A latch lifts the free end of a welding machine's mandrel and holds it against the clamps. Design the piece that meets the mandrel: it must centre the nose sideways and carry 35 kN, or 44 kN at the highest air pressure. The nose is a 50 mm square bar whose two lower edges are bevelled 10 mm at 45°. Its underside lies 50 mm above the top of a lock nut on the upright M16 stem that carries the piece, and the stem reaches 17 mm past this nut. The height must be adjustable 10 mm downward. Two cheeks stand 71 mm apart, evenly about the stem, and a keeper plate on the nose stands 24 mm from the stem's axis. Twenty machines are built a year.

Two flanks at 45° match the nose's bevels, so the rising block centres the mandrel as it lifts. Each flank carries 35 kN / (2 × cos 45°) = 24.7 kN on a bevel 14.1 mm wide and 40 mm long, which is 44 MPa. C45 bears that without hardening.

The block is sawn from bar, 70 × 60 × 40 mm, and the vee is milled. The 70 mm width leaves 0.5 mm to each cheek, so the block can't turn on its thread. The 40 mm thickness leaves 4 mm to the keeper.

The flanks would meet 35 mm above the base. A 9 mm radius there avoids a sharp notch where the load tries to split the block, and the nose's flat underside stays 11 mm clear of it.

From below comes an M16 thread 27 mm deep: 17 mm for the stem and 10 mm for lowering the block. The tapping hole goes to 33 mm and is milled flat there, which leaves almost 6 mm under the vee; the point of a common drill would reach 4 mm further and leave only 1.5 mm.

CAD program (build123d, mm):

```python
"""Vee block, drawn lying: Y points up from its base, which rests on the lock nut, and Z runs along the mandrel."""

from build123d import *

MANDREL_Z = 925
MANDREL_D = 140
NOSE = 50
NOSE_CHAMFER = 10
LUG_W = 70
VEE_Z = (895, 955)
VEE_T = 40
VEE_ROOT = 9
STEM_IN = 17
STEM_SETTING = 10
PITCH = {3: 0.5, 4: 0.7, 5: 0.8, 6: 1, 8: 1.25, 10: 1.5, 12: 1.75, 16: 2, 24: 3}
UP = (0, 0, 1)
FRONT = (0, -1, 0)
HANGING = (Align.CENTER, Align.CENTER, Align.MAX)
CUT = Mode.SUBTRACT


def span(ends):
    return ends[1] - ends[0]


def at(point, way=UP, x=None):
    """A place whose Z axis points along way."""
    return Location(Plane(origin=point, z_dir=way, x_dir=x))


def outline(*points):
    """A closed outline; a third number rounds that corner."""
    with BuildSketch() as sketch:
        Polygon(*[p[:2] for p in points], align=None)
        for p in points:
            if len(p) == 3:
                fillet(sketch.vertices().sort_by_distance((p[0], p[1], 0))[0], p[2])
    return sketch.sketch


def holes(d, points, depth, way=UP):
    """Holes into the face that looks along way."""
    with Locations(*[at(p, way) for p in points]):
        Cylinder(d / 2, depth, align=HANGING, mode=CUT)


def tapped(d, points, depth, way=UP):
    """Blind threads, drilled three pitches deeper."""
    holes(d, points, depth, way)
    holes(d - PITCH[d], points, depth + 3 * PITCH[d], way)


NOSE_Z = MANDREL_Z + MANDREL_D / 2 - NOSE / 2
VEE_APEX = NOSE_Z - NOSE + NOSE_CHAMFER - VEE_Z[0]

top, apex = span(VEE_Z), VEE_APEX
with BuildPart() as p:
    extrude(outline((-LUG_W / 2, 0), (LUG_W / 2, 0), (LUG_W / 2, top), (top - apex, top), (0, apex, VEE_ROOT), (apex - top, top), (-LUG_W / 2, top)), VEE_T)
    tapped(16, [(0, 0, VEE_T / 2)], STEM_IN + STEM_SETTING, FRONT)

result = p.part
```
